In our hand bilge pump the middle of a rubber diaphragm is clamped between two plates, and I'd like you to design them. That is 40,000 a year. Take the rubber's face as Z 0, on the pump's axis. The rubber is 3 mm thick with a 12.4 mm hole, stretched over a 13.4 mm post. The clamped stack, plate, rubber and plate, is exactly 22 mm high between a 25 mm collar below and a 25 mm washer above. The rubber's flat part ends at radius 45, where it bends down round the lower plate with a 3 mm inside radius. Water must not creep along the post. Delivery against a blocked outlet presses 680 N, spread over the rubber, onto the lower plate; suction pulls the upper one with 290 N. Salt water and some diesel wet everything, and the rubber flexes at the edge on every stroke.

Two plates and 3 mm of rubber in 22 mm leave 9.5 mm for each hub. If both plates are the same part, one mould does for both, so I make the plate symmetrical about its axis and smooth on the rubber side.

It is injection moulded in acetal, which takes up little water and is smooth against rubber. The face is 3 mm thick and reaches radius 45. Twelve ribs of 2.4 mm and a ring at radius 22 carry the load in to the hub. They taper from 9.5 mm deep at the hub to 3.5 at the rim, as the bending does.

The edge on the rubber side is rounded to 2.5 mm so that it doesn't chafe. Near the bore a ring ridge stands 0.4 mm proud. With one on each side, the rubber is nipped from 3 to 2.2 mm there, which closes the path along the post.

The model, in FreeCAD:

```python
"""Diaphragm plate. Ribbed diaphragm plate; its smooth face, z = 0, lies on the rubber"""

import math

import FreeCAD as App
import Part
from FreeCAD import Vector

CORE_DRAFT = 0.6
PLAY = 0.2
PLATE_R, PLATE_H, PLATE_RIM, PLATE_WALL, PLATE_EDGE, PLATE_HUB = 45, 9.5, 3.5, 3, 2.5, 10
PLATE_RIBS, PLATE_RIB, PLATE_RING, RIDGE_R, RIDGE_H = 12, 2.4, 22, 9.5, 0.4
COLLAR_D = 25
POST_D = 13.4

AXIS = Vector(0, 0, 1)

bore = (POST_D + PLAY) / 2
underside = Part.makePolygon([
    Vector(bore, 0, 0),
    # A ring ridge squeezes the rubber, and presses its hole onto the post
    Vector(RIDGE_R - 1.1, 0, 0),
    Vector(RIDGE_R - 0.7, 0, -RIDGE_H),
    Vector(RIDGE_R + 0.7, 0, -RIDGE_H),
    Vector(RIDGE_R + 1.1, 0, 0),
    Vector(PLATE_R - PLATE_EDGE, 0, 0),
])
bend = PLATE_EDGE * math.sqrt(0.5)
edge = Part.Arc(
    Vector(PLATE_R - PLATE_EDGE, 0, 0),
    Vector(PLATE_R - PLATE_EDGE + bend, 0, PLATE_EDGE - bend),
    Vector(PLATE_R, 0, PLATE_EDGE),
).toShape()
top = Part.makePolygon([
    Vector(PLATE_R, 0, PLATE_EDGE),
    Vector(PLATE_R, 0, PLATE_RIM),
    Vector(PLATE_RING, 0, PLATE_H - 0.7),
    Vector(COLLAR_D / 2 + 1, 0, PLATE_H),
    Vector(bore + 0.1, 0, PLATE_H),
    Vector(bore, 0, 0),
])
profile = Part.Face(Part.Wire(underside.Edges + [edge] + top.Edges))
plate = profile.revolve(Vector(0, 0, 0), AXIS, 360)

depth = PLATE_H - PLATE_WALL
draft = depth * math.tan(math.radians(CORE_DRAFT))


def cone(r, grow):
    """A cone of radius r at the top of the plate, larger by grow at the pocket floor."""
    return Part.makeCone(r + grow, r, depth, Vector(0, 0, PLATE_WALL))


# Pockets between the ribs, the ring and the hub
outer = cone(PLATE_R - PLATE_RIB, -draft).cut(cone(PLATE_RING + PLATE_RIB / 2, draft))
inner = cone(PLATE_RING - PLATE_RIB / 2, -draft).cut(cone(PLATE_HUB, draft))
cores = outer.fuse(inner)

# Each bar across the plate makes two opposite ribs
half = PLATE_RIB / 2
section = Part.makePolygon([
    Vector(-PLATE_R, -half - draft, PLATE_WALL),
    Vector(-PLATE_R, half + draft, PLATE_WALL),
    Vector(-PLATE_R, half, PLATE_H),
    Vector(-PLATE_R, -half, PLATE_H),
    Vector(-PLATE_R, -half - draft, PLATE_WALL),
])
bar = Part.Face(section).extrude(Vector(2 * PLATE_R, 0, 0))
for i in range(PLATE_RIBS // 2):
    cores = cores.cut(bar.rotated(Vector(0, 0, 0), AXIS, i * 360 / PLATE_RIBS))

result = plate.cut(cores)
Part.show(result)
```
